Each rotor shaft of a toy quadcopter runs in two of these bearings, so 800,000 are used a year. The steel shaft is ground to 2.00 mm and turns at up to 5,450 rpm, with no servicing.

A bearing is pushed into a plastic tube, measured here from the tube's end face: six ribs leave a 3.96 mm circle, and a shoulder 2.7 mm down has an opening of up to 3.3 mm. Either a gear hub, 4 mm across, or a 3.6 mm shaft head runs against the bearing's outer face, and neither may rub on the tube. The head presses with 0.6 N in flight. A crash can load one bearing with 34 N sideways for a moment.

With no servicing, the bearing has to carry its own lubricant, so it is pressed from bronze powder, sintered and filled with oil. A plain ring suits that process, and at this number it costs little machining.

The outside is 4 mm, which crushes each of the tube's ribs by 0.02 mm. The length is 3 mm: once it meets the shoulder it stands 0.3 mm out of the tube, and the hub or head can touch only bronze. A 2.04 mm bore leaves 0.02 mm all round the shaft, or 0.04 mm on the diameter.

The loads are small for bronze. The crash gives 34/(2 x 2.7) = 6.3 MPa on the bore between its chamfers, and the flight thrust about 0.1 MPa on the end face. Every edge has a 0.15 mm chamfer, so the ring can go in either way round.

The part in build123d (millimetres):

```python
"""Bush. Its origin is in the end that meets the shoulder, so the tube's end face lies at z = 2.7."""

from build123d import *

BUSH_D = 4
BUSH_BORE = 2.04
BUSH_L = 3
LEAD_IN = 0.3
UP = (Align.CENTER, Align.CENTER, Align.MIN)

with BuildPart() as bush:
    Cylinder(BUSH_D / 2, BUSH_L, align=UP)
    Hole(BUSH_BORE / 2)
    chamfer(bush.edges().filter_by(GeomType.CIRCLE), LEAD_IN / 2)

result = bush.part
```
